- The only control on a floor toy for cats: a finger presses it, and a paw may stand on it with up to 60 N.
- Heights are from the circuit board's top; everything is on one upright axis.
- Switch below: 6 × 6 mm body, 3 mm plunger with its top at 5 mm. It takes 3.5 N, makes after 1 mm and bottoms at 1.6 mm. It must not carry the paw.
- The board is propped from beneath about 8.8 mm each side of the axis.
- Cover plate: a hole about 16.5 mm across, through a collar from 11.4 to 15.4 mm. The button should be level with the plate's top and must not fall out.
- Four lamps stand round it, nowhere closer than 9.4 mm to the axis.
- Yearly need: 30,000.

The paw's weight has to bypass the switch. A skirt therefore surrounds the switch and ends 1.3 mm above the board: 0.3 mm after the contact makes and 0.3 mm before the plunger bottoms. The skirt is 16 mm across outside and about 13.3 mm inside at its foot, so 60 N on 63 mm² is about 1 MPa.

A 2.2 mm stem in the middle stands on the plunger, which also returns the cap. The 18.2 mm flange is wider than the plate's hole and keeps the cap in, yet stays clear of the lamps. It lies 0.6 mm under the collar, so that tolerances can't hold the switch down.

The edge is level with the plate and the middle is dished 0.4 mm for a finger. ABS is tough enough for a paw. The tall faces are drafted from a parting line under the flange, so a plain two-part mould makes it.

The model, in CadQuery:

```python
"""Button cap. Heights here are from the floor; the circuit board's top lies at 34.6 mm."""

from math import atan, cos, radians, sin, tan
import cadquery as cq

DRAFT = 1
FINE_DRAFT = 0.6
BLEND = 0.5  # at the roots of bosses
TOP_Z = 50  # over the floor
BUTTON_D, BUTTON_DISH = 16, 0.4  # the cap is flush, so that a paw stands on the plate
BUTTON_FLANGE_D, BUTTON_FLANGE_T = 18.2, 1
BUTTON_TRAVEL = 1.3  # until the cap's skirt stands on the board
BUTTON_WALL, BUTTON_STEM_D = 1.4, 2.2
GUIDE_Z = TOP_Z - 4
BUTTON_LIFT = 0.6  # free play under the collar, so that no tolerance holds the switch down
BUTTON_FLANGE_Z = GUIDE_Z - BUTTON_LIFT
BOARD_Z = 33
BOARD_T = 1.6
BOARD_TOP = BOARD_Z + BOARD_T
SWITCH_H = 5


def lean(height, draft=DRAFT):
    """How far a drafted face leans over its height."""
    return abs(height) * tan(radians(draft))


def boss(d, tip_z, root_z, draft=DRAFT, blend=BLEND):
    """A boss that is blended into a flat wall."""
    r, rise = d / 2 + lean(tip_z - root_z, draft), blend if tip_z > root_z else -blend
    return (
        cq.Workplane("XZ")
        .moveTo(r, root_z + rise)
        .lineTo(d / 2, tip_z)
        .lineTo(0, tip_z)
        .lineTo(0, root_z)
        .lineTo(r + blend, root_z)
        .threePointArc((r + blend / 3, root_z + rise / 3), (r, root_z + rise))
        .close()
        .revolve(360, (0, 0), (0, 1))
    )


def cup(d, tip_z, root_z, edge, draft=DRAFT):
    """A drafted drum, d across at its tip, where its edge is rounded."""
    root_r = d / 2 + lean(tip_z - root_z, draft)
    return (
        cq.Workplane("XZ")
        .polyline([(0, root_z), (root_r, root_z), (d / 2, tip_z), (0, tip_z)])
        .close()
        .revolve(360, (0, 0), (0, 1))
        .edges(">Z")
        .fillet(edge)
    )


def button_room():
    """The cap's inside, before its stem."""
    return cup(BUTTON_D - 2 * BUTTON_WALL - 0.2, TOP_Z - BUTTON_DISH - BUTTON_WALL, BOARD_TOP + BUTTON_TRAVEL, BLEND, FINE_DRAFT)


r, under, skirt_z = BUTTON_D / 2, BUTTON_FLANGE_Z - BUTTON_FLANGE_T, BOARD_TOP + BUTTON_TRAVEL
middle, edge = (0, TOP_Z - BUTTON_DISH), (r - lean(TOP_Z - BUTTON_FLANGE_Z), TOP_Z)
dish_r = (edge[0] ** 2 + BUTTON_DISH**2) / (2 * BUTTON_DISH)
half_angle = atan(BUTTON_DISH / edge[0])  # half of the dish's arc from its middle to its edge
halfway = (dish_r * sin(half_angle), middle[1] + dish_r * (1 - cos(half_angle)))

# Below its flange a skirt surrounds the switch, and takes an overload to the board, which is propped from beneath
button = (
    cq.Workplane("XZ")
    .moveTo(*middle)
    .lineTo(0, skirt_z)
    .lineTo(r, skirt_z)
    .lineTo(r + lean(under - skirt_z, FINE_DRAFT), under)
    .lineTo(BUTTON_FLANGE_D / 2, under)
    .lineTo(BUTTON_FLANGE_D / 2, BUTTON_FLANGE_Z)
    .lineTo(r, BUTTON_FLANGE_Z)
    .lineTo(*edge)
    .threePointArc(halfway, middle)
    .close()
    .revolve(360, (0, 0), (0, 1))
    .edges(">Z")
    .fillet(0.6)
)
# Cored out round the stem that stands on the switch
button = button.cut(button_room())
button = button.union(boss(BUTTON_STEM_D, BOARD_TOP + SWITCH_H, middle[1] - BUTTON_WALL, FINE_DRAFT))

result = button
```
